- Right side of an industrial PC's case. It comes off whenever a card, disk or fan is changed, and it must be removable only with a tool.
- Datum: middle of the case front's lower edge; x right, y back, z up, in mm. The closed case measures x ±86, z 0 to 330, and its front face is y 0.
- Roof and floor are stepped in by 1.61 from x 72.2 to the right, to take the cover flush. Each has M3 nuts at x 79.2, y 85 and 323.
- Front and rear walls end in flanges whose outer faces lie at x 84.8. The rear wall's outer face is y 408, and a screw head on it reaches x 70.5.
- The cover must be earthed through its fixings.
- At most 1.6 kg. A 5 g road shock then gives 1.6 x 9.81 x 5 = 78 N.
- Wiped with diluted alcohol. 200 covers a year.

A large, light panel has to lie flush and come off quickly. It is laser cut from DC01, folded and powder coated, with the earth faces masked.

- **Sheet, 1.21 mm:** 0.147 m² x 1.21 mm x 7.85 = 1.4 kg. In 2 mm it would weigh 2.3 kg, over the limit.
- **Upper and lower lips:** 13.5 mm wide, they lie in the 1.61 mm steps. The 0.4 mm left beneath takes the paint and the error of bending and welding.
- **Four countersunk M3 screws,** two in each lip: 78 / 4 = 20 N each in a shock. The 5.6 mm countersinks are 0.8 mm deep, so the heads lie flush without cutting through the sheet.
- **Rear lip:** 11 mm wide, it covers the seam at the rear wall and ends at x 75, clear of the screw head. Its free corners are cut off by 1.5 mm.
- **Front:** it has no lip there and ends level with the front face.

The part in CadQuery (millimetres):

```python
"""Cover."""

import cadquery as cq

WIDTH, HEIGHT, DEPTH = 172, 330, 408
T, BEND_R = 1.21, 1.0  # 18 gauge sheet, inside radius
RO = T + BEND_R
RELIEF, CORNER = 0.9, RO + 0.5  # width of a bend relief, and its depth from the outer face: as the brake needs them
HALF = WIDTH / 2
ROOF = HEIGHT - T
COVER_X, COVER_REAR_X, COVER_CORNER = 72.5, 75, 1.5  # edges of the cover's lips; the rear one's corners are cut off
EDGE_HOLE_X, EDGE_HOLE_Y = 79.2, (85, DEPTH - 85)  # cover screws
SINK_HOLE, SINK_D = 4, 5.6  # undercut countersunk M3


def block(xs, ys, zs):
    (x0, x1), (y0, y1), (z0, z1) = xs, ys, zs
    return cq.Workplane("XY", origin=(x0, y0, z0)).box(x1 - x0, y1 - y0, z1 - z0, centered=False)


# Side wall with its bottom and top lips
inside = block((COVER_X, HALF - T), (0, DEPTH), (T, ROOF)).edges("|Y and >X").fillet(BEND_R)
cover = block((COVER_X, HALF), (0, DEPTH), (0, HEIGHT)).edges("|Y and >X").fillet(RO).cut(inside)

# Rear flange, between its bend reliefs
ends = RO + RELIEF
relief_y = DEPTH + T - CORNER
flange = (
    cq.Workplane("XY", origin=(0, 0, ends))
    .moveTo(COVER_REAR_X, DEPTH)
    .lineTo(HALF - RO, DEPTH)
    .tangentArcPoint((HALF - T, DEPTH - BEND_R), relative=False)
    .lineTo(HALF - T, relief_y)
    .lineTo(HALF, relief_y)
    .lineTo(HALF, DEPTH - BEND_R)
    .tangentArcPoint((HALF - RO, DEPTH + T), relative=False)
    .lineTo(COVER_REAR_X, DEPTH + T)
    .close()
    .extrude(HEIGHT - 2 * ends)
)
cover = cover.cut(block((HALF - T, HALF), (relief_y, DEPTH), (RO, HEIGHT - RO))).union(flange)

# The rear lip reaches past the reliefs, almost to the bottom and top lips
lip = (
    block((COVER_REAR_X, HALF - CORNER), (DEPTH, DEPTH + T), (T + 0.3, ROOF - 0.3))
    .edges("|Y and <X")
    .chamfer(COVER_CORNER)
)
cover = cover.union(lip)

for side in ("<Z", ">Z"):
    cover = (
        cover.faces(side)
        .workplane(origin=(EDGE_HOLE_X, DEPTH / 2, 0))
        .pushPoints([(0, y - DEPTH / 2) for y in EDGE_HOLE_Y])
        .cskHole(SINK_HOLE, SINK_D, 90, depth=2 * T)
    )

result = cover
```
